Ratings and warnings for a power module go on the outside of its flat aluminium side wall, 234 mm long and 111 mm high, on two equal labels, so 4,000 a year. Raised screw heads, 6 mm across with their washers, sit 28, 81 and 152 mm from the wall's front end, 23.5 mm above and below its middle. The labels go behind the second and third pair of screws. The wall can reach about 100 °C, and the next module passes within 2 mm of the screw heads when it is pulled out.

The wall's heat rules out paper, so I use self-adhesive polyester film. At 0.1 mm thick it lies far below the screw heads, and a passing module cannot catch it.

The space between the second and third pairs of screws is 71 mm, or 65 mm between their washers. A label 52 mm wide leaves more than 5 mm on each side for hand placing, and the same size fits between the last screws and the wall's end. The height is 65 mm, well inside the 111 mm wall.

The corners have a 3 mm radius, because a square corner is the first to lift on a surface that heats and cools. The outline is a plain die-cut shape.

CAD program (OpenSCAD, mm):

```openscad
// Label.

$fn = 96;

label_w = 52;
label_h = 65;
label_t = 0.1;
label_r = 3;

linear_extrude(label_t)
    offset(r = label_r)
        square([label_w - 2 * label_r, label_h - 2 * label_r], center = true);
```
